Five small lights shine through the right flank of a toy quadcopter. One piece must carry light from a row of LEDs to the flank's surface and close the windows.

Datum: the craft's middle plane for distance outward, and the centre of the front window for the rest.

- Windows: five, 2.3 mm square with 0.5 mm corners, cut straight outward. Each is 5.85 further back and 0.6 lower than the one before.
- Outer surface at the windows, front to rear: 24.0, 23.5, 23.3, 23.2 and 23.1 outward. The wall is about 1 mm thick.
- LED board: face at 19.2 outward, one LED behind each window. Leave at least 1 mm in front of it for the LEDs.
- Fitted from inside and glued; must not push out through the windows.
- Yearly need: 200,000.

Five loose windows would mean five gluing jobs a craft, so I join five studs on one bar. It is clear PC, injection moulded with the studs pointing in the direction of draw.

Each stud is 2.22 mm square at the bar, 0.04 mm smaller than its window on every side. The studs have different lengths, 2.4 mm at the front down to 1.5 mm at the rear, so that each ends flush with the curved flank while the bar stays flat. Straight sides would drag in the mould, so the studs have 0.5° of draft, narrowing toward the flank. It takes 0.02 mm off each side at the end of the longest stud, where the gap to the window is 0.06 mm.

The bar is 27.4 mm long, 3.4 mm high and 1.2 mm thick, and slopes with the row. It stands about 0.6 mm beyond the studs above and below, too large to pass the windows. Its back lies 20.4 mm from the middle plane, which leaves 1.2 mm for the LEDs. Its face stays clear of the wall, by about 0.5 mm at the rear window and 1.4 mm at the front one, so the bar does not set the studs flush. A stop shaped to the flank must hold them there from outside until the glue sets.

The part in CadQuery (millimetres):

```python
"""Right light guide. z runs outward from the craft's middle plane, x to the nose and y up; the front window's centre is at x = 21.6, y = 34.2."""

import cadquery as cq

DRAFT = 0.75
LIGHTS, LIGHT_Y, LIGHT_Z, LIGHT_PITCH, LIGHT_FALL, LIGHT_SIZE = 5, -21.6, 34.2, 5.85, 0.6, 2.3
LIGHT_FACES = (24.0, 23.5, 23.3, 23.2, 23.1)             # each window lies flush with the flank
GUIDE_X, GUIDE_T = 21.6, 1.2                            # face of the light guide's bar


def light_places():
    return [(LIGHT_Y + k * LIGHT_PITCH, LIGHT_Z - k * LIGHT_FALL) for k in range(LIGHTS)]


places = light_places()
(y0, z0), (y1, z1) = places[0], places[-1]
corners = [(y0 - 2, z0 - 1.5), (y1 + 2, z1 - 1.9), (y1 + 2, z1 + 1.5), (y0 - 2, z0 + 1.9)]
bar = cq.Sketch().polygon(corners + corners[:1]).vertices().fillet(0.6)
guide = cq.Workplane("XY", origin=(0, 0, GUIDE_X - GUIDE_T)).placeSketch(bar).extrude(GUIDE_T, taper=DRAFT)

size = LIGHT_SIZE - 2 * 0.04
window = cq.Sketch().rect(size, size).vertices().fillet(0.5)
for (y, z), face in zip(places, LIGHT_FACES):
    stud = (
        cq.Workplane("XY", origin=(y, z, GUIDE_X))
        .placeSketch(window)
        .extrude(face - GUIDE_X, taper=0.5)             # the draft frees the studs from the mould
    )
    guide = guide.union(stud)

result = guide.mirror("YZ")
```
